The feedback drum at the rear of a servo motor needs a lid that comes off when the battery is changed. It must keep out dust and water jets, and lies close to parts at about 93 °C.

Take the centre of the drum's end face as datum, z outward. The drum is 105 mm across, with four screw bosses blended in that fill a rectangle of 70.5 by 94 mm. Their M3 threads are 9.5 mm deep, at (±31.4, ±43.1). The bore is 100 mm across and 8 mm deep; its mouth opens to 101.4 mm at 20°. An O-ring of 95 by 2 mm seals in this bore. Wiring inside comes to within 4 mm of the end face, up to 35 mm from the axis. Yearly need: 6,000.

The seal works in the bore, so its squeeze does not depend on how hard the screws are tightened. A register of 99.9 mm reaches 7 mm into the drum. Its groove, 1.55 mm deep and 2.65 mm wide, stretches the O-ring by 2 % and squeezes it by 20 %. About 2 mm of wall stays under the groove.

I die-cast the cover in A380: the outline with its bosses, the screw holes and the hollow come from the die, and only the register with its groove and joint face is turned. The plate is 3 mm thick and follows the drum's outline, and the middle is open towards the wiring.

A squeezed O-ring holds the cover after the screws are out. Two notches, 8 mm wide and 1.5 mm deep, therefore let a screwdriver in at opposite sides. They begin 50.8 mm from the axis, outside the register, so the tool cannot touch the seal.

The part in CadQuery (millimetres):

```python
"""Feedback cover."""

import math
import cadquery as cq

STOCK = 0.6  # on the faces of a die casting that are machined
CLEARANCE = {3: 3.4, 4: 4.5, 5: 5.5}
REGISTER_L = 7
GROOVE_W = 2.65
GROOVE_DEPTH = 1.55
GROOVE_FROM = 1.8
DRUM_D = 105
BOSS_W, BOSS_H, BOSS_R, BOSS_BLEND = 70.5, 94, 4.5, 2.5  # over the four bosses of the cover screws
COVER_T, COVER_M, COVER_SCREW_XY = 3, 3, (31.4, 43.1)
COVER_BORE_D, COVER_SPIGOT_L = 100, 7
COVER_REGISTER_D = COVER_BORE_D - 0.1
PRY_W, PRY_DEPTH, PRY_R, PRY_ANGLES = 8, 1.5, 50.8, (112, 292)  # notches outside the seal, where a screwdriver lifts the cover


def polar(radius, angle):
    return radius * math.cos(math.radians(angle)), radius * math.sin(math.radians(angle))


def corners(x, y):
    return [(x, y), (-x, y), (-x, -y), (x, -y)]


def revolved(points):
    return cq.Workplane("XZ").polyline(points).close().revolve(360, (0, 0, 0), (0, 1, 0))


def register(d, root, way):
    """The outside of a register from its shoulder to its end, with the O-ring's groove and a lead-in."""
    r, groove = d / 2, root + way * GROOVE_FROM
    return [(r, root), (r, groove), (r - GROOVE_DEPTH, groove), (r - GROOVE_DEPTH, groove + way * GROOVE_W), (r, groove + way * GROOVE_W),
            (r, root + way * (REGISTER_L - 1.2)), (r - 0.6, root + way * REGISTER_L)]


COVER_HOLES = corners(*COVER_SCREW_XY)


def beyond(path, z):
    """All that lies between a machined contour and the level z."""
    return revolved([*path, (path[-1][0], z), (path[0][0], z)])


def drum_outline(more=0.0):
    """With the four bosses of the cover screws blended in."""
    return (
        cq.Sketch()
        .rect(BOSS_W + 2 * more, BOSS_H + 2 * more)
        .vertices()
        .fillet(BOSS_R + more)
        .reset()
        .circle(DRUM_D / 2 + more)
        .clean()
        .reset()
        .vertices()
        .filter(lambda v: abs(math.hypot(v.X, v.Y) - DRUM_D / 2 - more) < 0.001 and abs(v.Y) > 1)
        .fillet(BOSS_BLEND - more)
        .reset()
    )


COVER_REGISTER = [(60, 0), *register(COVER_REGISTER_D, 0, -1), (COVER_BORE_D / 2 - 5, -COVER_SPIGOT_L)]
COVER_STOCK = 2 * STOCK  # on the joint face, where the gate lies


def pry_notches():
    notch = cq.Sketch().rect(6, PRY_W + 0.4).vertices().fillet(0.8).reset()
    places = [cq.Location(cq.Vector(*polar(PRY_R + 3, a), 0), cq.Vector(0, 0, 1), a) for a in PRY_ANGLES]
    return (
        cq.Workplane("XY", origin=(0, 0, -COVER_STOCK))
        .placeSketch(*[notch.moved(place) for place in places])
        .extrude(COVER_STOCK + PRY_DEPTH, taper=4)
    )


def cover_casting():
    ring, inner, end = COVER_BORE_D / 2 + STOCK, COVER_BORE_D / 2 - 4, -COVER_SPIGOT_L - STOCK
    joint = cq.Workplane("XY", origin=(0, 0, -COVER_STOCK))
    recess = cq.Workplane("XY").circle(inner + 1).extrude(-2)
    spigot = revolved([(inner - 3, 1), (inner - 3, 0), (inner, 0), (inner + 0.5, end), (ring - 0.2, end), (ring + 0.1, -COVER_STOCK), (ring + 0.1, 1)])
    hole = cq.Solid.makeCone(CLEARANCE[COVER_M] / 2 - 0.1, CLEARANCE[COVER_M] / 2 + 0.15, COVER_T + COVER_STOCK)
    return (
        joint.placeSketch(drum_outline(0.2))
        .extrude(COVER_T + COVER_STOCK, taper=3)
        .cut(recess)
        .union(spigot)
        .edges()
        .filter(lambda e: e.geomType() == "CIRCLE" and abs(e.radius() - inner) < 0.001)
        .fillet(1.5)
        .cut(joint.pushPoints(COVER_HOLES).eachpoint(lambda loc: hole.moved(loc), True))
        .cut(pry_notches())
    )


result = cover_casting().cut(beyond(COVER_REGISTER, -10))
```
